Design the large pulley of the belt drive that turns a welding robot's torch. The motor pulley has 16 teeth, HTD 5M, for a 9 mm belt; the reduction is 3:1.

The shaft is 12 mm, with a 4x4x10 mm key (round ends, 1.5 mm proud) and a 13.5 mm collar. Take the collar's face as datum. A fixed steel face, 54 mm across with an 18 mm bore, lies flush with it and must not be rubbed. The belt runs from 2.5 to 11.5 mm, and a cover closes the space at 15 mm. The motor pulley guides the belt on the cover's side. Torque peaks at 5 N m and reverses constantly. Any looseness shows at the weld. Annual quantity: 500.

Three times 16 teeth makes 48, and the pulley is 75.3 mm across them. It is turned from 80 mm bar, grooved on the mill and anodised.

The key decides the alloy. At 5 N m it pushes with 5 / 0.006 = 833 N on a flank of 6 x 1.5 mm, which is 93 MPa, reversing. 7075-T6 yields at nearly twice the stress of 6061-T6, so the keyway is slower to wear loose. An M4 set screw, a quarter turn from the key, takes up the remaining play. It is reached through a 5 mm hole from the rim.

A boss 14.5 mm across and 0.5 mm high rests on the collar and holds the flange off the fixed face. The flange guides the belt on that side. The pulley ends 12 mm from the datum, 3 mm short of the cover.

The model, in FreeCAD:

```python
"""Large pulley of the torch's belt drive (J6). z points to the cover; z = 0 is the flange's outer face, and the datum, the collar's face, is at z = -0.5."""

import FreeCAD as App
import Part
from FreeCAD import Vector
from math import acos, atan2, cos, hypot, pi, radians, sin, sqrt

KEYS = {10: (3, 1.2), 11: (4, 1.5), 12: (4, 1.5), 14: (5, 2), 19: (6, 2.5), 22: (6, 2.5)}  # DIN 6885 by shaft: width, height above the shaft
KEY_ROOM = 0.3
BELT_PITCH = 5
BELT_LINE = 0.57
GROOVE_ROOT, GROOVE_DEEP, TOOTH_TIP, TIP_ASIDE = 1.63, 2.16, 0.48, 2.14  # HTD 5M groove: radius, depth, tip radius and its centre from the middle
PULLEY_WIDE, PULLEY_RIM, PULLEY_BOSS, PULLEY_FLARE = 11.5, 1.5, 0.5, 0.4  # the two flanges of a drive leave a track of 10
TEETH, BORE = 48, 12


def swung(spots, angle):
    """Spots or circles, turned about their origin."""
    c, s = cos(radians(angle)), sin(radians(angle))
    return [(u * c - v * s, u * s + v * c, *more) for u, v, *more in spots]


def corners(circles):
    """The arcs of an outline, each as start, middle and end."""
    normals = [atan2(b[1] - a[1], b[0] - a[0]) - acos((a[2] - b[2]) / hypot(b[0] - a[0], b[1] - a[1])) for a, b in zip(circles, circles[1:] + circles[:1])]
    arcs = []
    for (u, v, r), come, go in zip(circles, normals[-1:] + normals[:-1], normals):
        turn = (go - come) % (2 * pi) - (2 * pi if r < 0 else 0)
        arcs.append([(u + r * cos(come + turn * f), v + r * sin(come + turn * f)) for f in (0, 0.5, 1)])
    return arcs


def outline(level, circles):
    arcs = [[Vector(u, v, level) for u, v in arc] for arc in corners(circles)]
    edges = []
    for arc, after in zip(arcs, arcs[1:] + arcs[:1]):
        edges.append(Part.Arc(*arc).toShape())
        edges.append(Part.LineSegment(arc[2], after[0]).toShape())
    return Part.Face(Part.Wire(edges))


def turned(profile):
    """A body of revolution about z, from diameters and heights."""
    points = [Vector(d / 2, 0, z) for d, z in profile]
    face = Part.Face(Part.makePolygon(points + points[:1]))
    return face.revolve(Vector(0, 0, 0), Vector(0, 0, 1), 360)


def pulley_teeth(rim):
    """The HTD 5M outline, with a groove on +x."""
    tip = sqrt((rim - TOOTH_TIP) ** 2 - TIP_ASIDE ** 2)
    groove = [(tip, -TIP_ASIDE, TOOTH_TIP), (rim - GROOVE_DEEP + GROOVE_ROOT, 0, -GROOVE_ROOT), (tip, TIP_ASIDE, TOOTH_TIP)]
    return [circle for k in range(TEETH) for circle in swung(groove, 360 * k / TEETH)]


def keyway(shaft, start, end):
    width, height = KEYS[shaft]
    top = shaft / 2 + height + KEY_ROOM
    return Part.makeBox(top, width, end - start, Vector(0, -width / 2, start))


def pulley_tap(rim):
    """The M4 hole along +y into the bore, with its counterbore."""
    top, low = BORE / 2 + 12, BORE / 2 - 0.9
    z = (PULLEY_WIDE + PULLEY_RIM) / 2
    hole = Part.makeCylinder(4 / 2, top - low, Vector(0, low, z), Vector(0, 1, 0))
    head = Part.makeCylinder(5 / 2, rim - top, Vector(0, top, z), Vector(0, 1, 0))
    return [hole, head]


rim = TEETH * BELT_PITCH / (2 * pi) - BELT_LINE
d = round(2 * rim, 2)

outside = [(BORE + 2.5, -PULLEY_BOSS), (BORE + 2.5, 0), (d + 4, 0), (d + 4, PULLEY_RIM - PULLEY_FLARE), (d + 1, PULLEY_RIM)]
inside = [(BORE + 1, PULLEY_WIDE), (BORE, PULLEY_WIDE - 0.5), (BORE, 0.3 - PULLEY_BOSS), (BORE + 0.6, -PULLEY_BOSS)]

flange = turned([(0, -PULLEY_BOSS), *outside, (0, PULLEY_RIM)])
toothed = outline(PULLEY_RIM, pulley_teeth(rim)).extrude(Vector(0, 0, PULLEY_WIDE - PULLEY_RIM))
wheel = flange.fuse(toothed).removeSplitter()
wheel = wheel.cut(turned([(0, PULLEY_WIDE), *inside, (0, -PULLEY_BOSS)]))
wheel = wheel.cut(keyway(BORE, -1, PULLEY_WIDE + 1))
for tool in pulley_tap(rim):
    wheel = wheel.cut(tool)

result = wheel.removeSplitter()
Part.show(result)
```
